- Carries the magnet by which a robot reads its steering angle. It turns with the steering pinion, 127° each way.
- Datum: the pinion's front end face and axis.
- Pinion: hardened steel, bore 12.02, free for 7 mm behind the end face; a steel shaft fills the rest.
- Magnet: a disc 6 across and 2.5 thick, magnetised across its diameter.
- Sensor board: its near face stands 7 in front of the datum, and the magnet's face should be 2.5 to 3.5 from it.
- Steel close behind the magnet weakens its field, so keep at least 1 mm of something non-magnetic there.
- A ball bearing with a 20 mm bore is slid over the pinion's end afterwards.
- No load beyond its own weight. 200 a year.

Three things decide this piece: it must be non-magnetic, run true, and let the bearing pass. I turn it from 6061 bar, with pocket, head and spigot in one chucking, so the magnet sits on the same axis as the spigot.

The spigot is 11.98 across and 5 long. It slips into the 12.02 bore with 0.02 of play per side, which leaves room for glue, and it stops 2 short of the steel shaft.

The head is 4 thick, which puts the magnet's face 3 from the board. The magnet is glued flush into a pocket 6.1 across and 2.5 deep, with 1.5 of aluminium between it and the plane of the pinion's end. At 16 across, the head seats on the pinion's face and still passes through the bearing's 20 mm bore.

The part in build123d (millimetres):

```python
"""Magnet holder."""

import math
from build123d import *

LEAD = 0.5
HOLDER_HEAD = (16, 4)
MAGNET = (6, 2.5)


def outline(points, plane=Plane.XY):
    """A face through (u, v) or (u, v, corner radius) points."""
    face = Face(Wire.make_polygon([Vector(*p[:2]) for p in points]))
    for p in points:
        if len(p) > 2:
            face = face.fillet_2d(p[2], [min(face.vertices(), key=lambda v: math.dist((v.X, v.Y), p[:2]))])
    return plane.from_local_coords(face if face.normal_at().Z > 0 else -face)


def section(profile):
    """The half section (r, z) of a round piece."""
    return outline(profile, Plane.XZ)


HOLDER = [(HOLDER_HEAD[0] / 2, -HOLDER_HEAD[1]), (HOLDER_HEAD[0] / 2, 0), (5.99, 0), (5.99, 5 - LEAD), (5.99 - LEAD, 5)]
MAGNET_POCKET = MAGNET[0] + 0.1

with BuildPart() as holder:  # keeps the sensor's magnet clear of the steel pinion
    floor = MAGNET[1] - HOLDER_HEAD[1]
    revolve(section([(0, floor), (MAGNET_POCKET / 2, floor), (MAGNET_POCKET / 2, -HOLDER_HEAD[1]), *HOLDER, (0, HOLDER[-1][1])]), Axis.Z)

result = holder.part
```
